This part closes a linear slide's motor end and holds its screw's thrust bearings, against 170 N, and 510 N at peak; 1,500 a year. With x across, y inward from the base's end and z up from the machine, it meets M4 threads at x ±22, z 5.5 and 15.5, and 3 mm pins at x ±22, z 10.5, up to 6 mm out, the one at x -22 a diamond pin that bears only up and down; two 22 mm bearings on z 28 from y 9 to 23, an 11.5 mm spacer that turns with the screw from y 9 out to y -13, and a retainer from y 24.3 with a 1.3 mm nose and M3 screws on a 20.5 mm square; side covers 34 mm apart with M4 screws at y 6, z 27; and a strip clamp with M4 screws at x ±7.5, y 5.5, on z 46. Outside, a motor housing brings a 30 mm spigot 2 mm long, M3 screws on a 23 mm circle and a 3 mm dowel at z 47.

Everything here hangs on where the bearing seat lies relative to the two pins, so I mill the part from 6061-T6 bar, with the seat and the pin holes in one set-up, and anodise it. The pin holes are reamed, and held to 0.02 mm from the seat.

The bearings lie inside the slide, so the part is a 12 mm head plate, 54 mm wide, with a 24 mm tongue reaching in between the side covers. The seat is bored from the tongue's end, 22 mm across and 15 mm deep: 14 mm for the bearings and 1 mm for the retainer's nose, which therefore clamps them before its flange touches. Under the seat 2.5 mm of metal remains.

The tongue is 34 mm wide only over a 6 mm flat at the side covers' screws, and tapers above and below. The head's lower edge stays 0.5 mm off the machine, so that the base alone sets the height. Counterbores 4.5 mm deep sink the M4 heads, so the motor housing can lie flat on the outer face.

The part in CadQuery (millimetres):

```python
"""Bearing plate."""

from math import radians, sqrt, tan
import cadquery as cq

AXIS_Z = 28
PITCHES = {2.5: 0.45, 3: 0.5, 4: 0.7, 5: 0.8, 8: 1}
CLEARANCE = {2.5: 2.9, 3: 3.4, 4: 4.5}
DRILL_POINT, MOUTH, EDGE, LEAD_IN = 118, 0.3, 0.3, 0.5
DOWEL_D = 3
DOWEL_DEPTH = 6
DOWEL_PILOT = 0.6
WIDTH = 54
END_SCREW_X = 22
END_SCREW_ZS = (5.5, 15.5)
BALL_Z = 10.5
WALL_X = 19
WALL_T = 2
SIDE_SCREW_Y = 6
SIDE_SCREW_Z = 27
SIDE_TAP = 7.1
STRIP_Z = 46
CLAMP_L = 11
CLAMP_SCREW_X = 7.5
CLAMP_TAP = 8
HEAD_BOTTOM, HEAD_TOP, HEAD_R = 0.5, 54, 3
BEARING_PLATE_T = 12
BRACKET_PCD = 23
BRACKET_TAP = 7
SPIGOT_D = 30
SPIGOT_L = 2
BRACKET_DOWEL_Z = 47
END_CBORE_D, END_CBORE_DEPTH = 7.5, 4.5
TONGUE_L, TONGUE_BOTTOM, TONGUE_FOOT_X, TONGUE_TOP_X, TONGUE_FLAT, TONGUE_R = 24, 14.5, 12.8, 10.5, 6, 1
FIXED_BEARING = (8, 22, 7)
RETAINER_NOSE = 1.3
RETAINER_BORE = 18
RETAINER_TAP = 7
RETAINER_GAP = 0.3  # under its flange, so that the nose clamps the outer rings whatever their width
SEAT_RELIEF, SHAFT_BORE = 0.5, 14
SEAT_DEPTH = RETAINER_NOSE - RETAINER_GAP + 2 * FIXED_BEARING[2]
SQUARE_PITCH = 20.5  # the retainer's screws


def front(y):
    """A workplane across the travel that faces the motor."""
    return cq.Workplane("XZ", origin=(0, y, 0))


def rear(y):
    """A workplane across the travel that faces the far end."""
    return cq.Workplane(cq.Plane(origin=(0, y, 0), xDir=(-1, 0, 0), normal=(0, 1, 0)))


def both_sides(half):
    """A whole outline from its +X half."""
    return [*half, *((-x, z) for x, z in reversed(half))]


def square(pitch, z=0):
    return [(sx * pitch / 2, z + sz * pitch / 2) for sx, sz in ((1, 1), (-1, 1), (-1, -1), (1, -1))]


def core_d(size):
    return round(size - PITCHES[size], 2)


def core_depth(size, depth):
    return round(depth + 1.5 * PITCHES[size] + 0.1, 1)


def point_length(d):
    return d / 2 / tan(radians(DRILL_POINT / 2))


def stepped_holes(places, *steps, mouth=MOUTH, pointed=False):
    """Holes down from the face through (diameter, depth) steps, with a chamfered mouth and, if pointed, a drill's cone."""
    radius = steps[0][0] / 2
    profile, top = [(0, 0), (radius + mouth, 0)] if mouth else [(0, 0)], mouth
    for d, depth in steps:
        profile += [(d / 2, -top), (d / 2, -depth)]
        top = depth
    profile.append((0, -top - pointed * point_length(steps[-1][0])))
    hole = cq.Workplane("XZ").polyline(profile).close().revolve(360, (0, 0, 0), (0, 1, 0)).val()
    return places.eachpoint(lambda loc: hole.moved(loc), useLocalCoordinates=True)


def tapped_holes(places, size, depth, mouth=MOUTH):
    return stepped_holes(places, (size, depth), (core_d(size), core_depth(size, depth)), mouth=mouth, pointed=True)


def dowel_holes(places, mouth=MOUTH, depth=DOWEL_DEPTH):
    """Reamed holes; their pilot drill goes deeper."""
    return stepped_holes(places, (DOWEL_D, depth), (DOWEL_D - 0.2, depth + DOWEL_PILOT), mouth=mouth, pointed=True)


TONGUE_HALF = [(TONGUE_FOOT_X, TONGUE_BOTTOM), (WALL_X - WALL_T, SIDE_SCREW_Z - TONGUE_FLAT / 2),
               (WALL_X - WALL_T, SIDE_SCREW_Z + TONGUE_FLAT / 2), (TONGUE_TOP_X, STRIP_Z)]
TONGUE_SECTION = both_sides(TONGUE_HALF)
HEAD_SECTION = both_sides([(WIDTH / 2, HEAD_BOTTOM), (WIDTH / 2, HEAD_TOP)])
END_SCREWS = [(side * END_SCREW_X, z) for side in (1, -1) for z in END_SCREW_ZS]
END_DOWELS = [(side * END_SCREW_X, BALL_Z) for side in (1, -1)]
BRACKET_SCREWS = square(BRACKET_PCD / sqrt(2), AXIS_Z)
SQUARE_SCREWS = square(SQUARE_PITCH, AXIS_Z)


def outline(points, radius):
    """A sketch of a polygon, with its corners rounded."""
    return cq.Sketch().polygon([*points, points[0]]).vertices().fillet(radius).reset()


plate = (
    front(0)
    .placeSketch(outline(HEAD_SECTION, HEAD_R))
    .extrude(BEARING_PLATE_T)
    .faces("<Y")
    .edges()
    .chamfer(EDGE)
)
# the tongue lies between the side covers
plate = plate.union(front(0).placeSketch(outline(TONGUE_SECTION, TONGUE_R)).extrude(-TONGUE_L))

plate = (
    plate
    .cut(stepped_holes(
        rear(TONGUE_L).pushPoints([(0, AXIS_Z)]),
        (FIXED_BEARING[1], SEAT_DEPTH),
        (RETAINER_BORE, SEAT_DEPTH + SEAT_RELIEF),
        (SHAFT_BORE, TONGUE_L + BEARING_PLATE_T),
        mouth=LEAD_IN,
    ))
    .cut(tapped_holes(rear(TONGUE_L).pushPoints(SQUARE_SCREWS), 3, RETAINER_TAP, mouth=0))
    .cut(dowel_holes(rear(0).pushPoints(END_DOWELS), mouth=0))
)

plate = (
    plate
    .cut(stepped_holes(
        front(-BEARING_PLATE_T).pushPoints([(0, AXIS_Z)]), (SPIGOT_D, SPIGOT_L + SEAT_RELIEF), mouth=LEAD_IN
    ))
    .cut(stepped_holes(
        front(-BEARING_PLATE_T).pushPoints(END_SCREWS),
        (END_CBORE_D, END_CBORE_DEPTH),
        (CLEARANCE[4], BEARING_PLATE_T),
        mouth=0,
    ))
    .cut(dowel_holes(front(-BEARING_PLATE_T).pushPoints([(0, BRACKET_DOWEL_Z)])))
    .cut(tapped_holes(
        front(-BEARING_PLATE_T + SPIGOT_L + SEAT_RELIEF).pushPoints(BRACKET_SCREWS), 3, BRACKET_TAP
    ))
)

# threads for the side covers and the strip clamp
for side in (1, -1):
    wall = cq.Plane(
        origin=(side * (WALL_X - WALL_T), SIDE_SCREW_Y, SIDE_SCREW_Z), xDir=(0, 1, 0), normal=(side, 0, 0)
    )
    plate = plate.cut(tapped_holes(cq.Workplane(wall), 4, SIDE_TAP))
tops = cq.Workplane("XY", origin=(0, 0, STRIP_Z)).pushPoints(
    [(side * CLAMP_SCREW_X, CLAMP_L / 2) for side in (1, -1)]
)
plate = plate.cut(tapped_holes(tops, 4, CLAMP_TAP))

result = plate
```
